Inside a milled case on a robot's arm, a pair of wet gears runs right beside a gearmotor and its wiring. I want a partition that keeps water and grit on the gears' side.

Take the gearmotor's shaft as the datum. It is 8 mm across, turns, and is sealed at the motor. The partition lies on the motor's flat face, and the gears start 2.3 mm in front of that face.

The compartment is rectangular here. Its ends are 12.3 mm from the shaft on one side and 38.7 mm on the other. Its floor is 14.0 mm away, and the wall opposite, which is the arm's tube, 14.2 mm. The larger gear dips into the tube through a window 26 mm long, which begins 1.3 mm in front of the motor's face. The motor covers only part of this area.

Motor and partition go in together, and sealant will be run round the edges. It carries no load but a light side push from the larger gear, which turns at about 13 rpm, loose on its pin, and has only the partition to keep it there. 100 a year.

With so little load to carry, a flat plate glued to the motor's face does the job. It has to stay flat beyond the motor, where nothing backs it, and close to moving teeth. I use 2 mm aluminium, cut by laser, tumbled and anodised for the wet side. That leaves 0.3 mm to the gears. The loose one can drift that far and rub. It turns slowly and pushes lightly, so the plate will stand it, though the anodising will wear there.

The outline is 50.6 × 27.8 mm, 0.2 mm short of the compartment on every side. It drops in with the motor, and the gap is narrow enough for sealant to bridge. At the tube's window only the 1.3 mm of the plate's edge nearest the motor has a wall to seal against. The sealant must fill that strip, but the tube closes the compartment last, so none that squeezes out towards the teeth can be wiped off. Before the case goes onto the tube, the bead there must be laid thinly, along the edge's motor side.

The shaft passes through a 10.5 mm hole with more than 1 mm of room all round, so it can't rub if the plate is glued slightly off centre. Water that gets through there meets the motor's own shaft seal. The glue must run unbroken round the hole, or that water creeps behind the plate to the wiring.

The part in CadQuery (millimetres):

```python
"""Case baffle. On the gearmotor's face, about its shaft; y points to the tube. Its edges are bedded in the case's sealant."""

import math
import cadquery as cq

OUTER_TUBE = (50, 3)
INNER_TUBE = (42, 2.5)
IDLER_X = 158
IDLER_TEETH = 24
PINION_TEETH = 18
PINION_ANGLE = 20
RACK_TIP = 0.1 - INNER_TUBE[0] / 2
IDLER_Z = RACK_TIP + 1 - IDLER_TEETH / 2 - 0.1  # 0.1 mm off full mesh with the rack
TELESCOPE_BOX = ((-20, 12), 28, 22)
CASE_ROOM = ((122, 190), (-18.2, 22))
CASE_RIB = (136, 139)
BAFFLE_T = 2


def polar(r, angle):
    return r * math.cos(math.radians(angle)), r * math.sin(math.radians(angle))


def rounded_plate(x, y, r):
    """The sketch of a rectangle between the limits x and y."""
    return (
        cq.Sketch()
        .push([(sum(x) / 2, sum(y) / 2)])
        .rect(abs(x[1] - x[0]), abs(y[1] - y[0]))
        .reset()
        .vertices()
        .fillet(r)
        .reset()
    )


TUBE_SIDE = OUTER_TUBE[0] / 2
GEAR_CENTRES = (IDLER_TEETH + PINION_TEETH) / 2
PINION_X, PINION_Z = IDLER_X + polar(GEAR_CENTRES, PINION_ANGLE)[0], IDLER_Z - polar(GEAR_CENTRES, PINION_ANGLE)[1]
CASE_FLOOR = PINION_Z - TELESCOPE_BOX[1] / 2

baffle = (
    cq.Workplane("XY")
    .placeSketch(
        rounded_plate(
            (CASE_RIB[1] + 0.2 - PINION_X, CASE_ROOM[0][1] - 0.2 - PINION_X),
            (CASE_FLOOR + 0.2 - PINION_Z, -TUBE_SIDE - 0.2 - PINION_Z),
            0.5,
        )
    )
    .extrude(BAFFLE_T)
    .faces(">Z")
    .workplane(origin=(0, 0, BAFFLE_T))
    .hole(10.5)
)

result = baffle
```
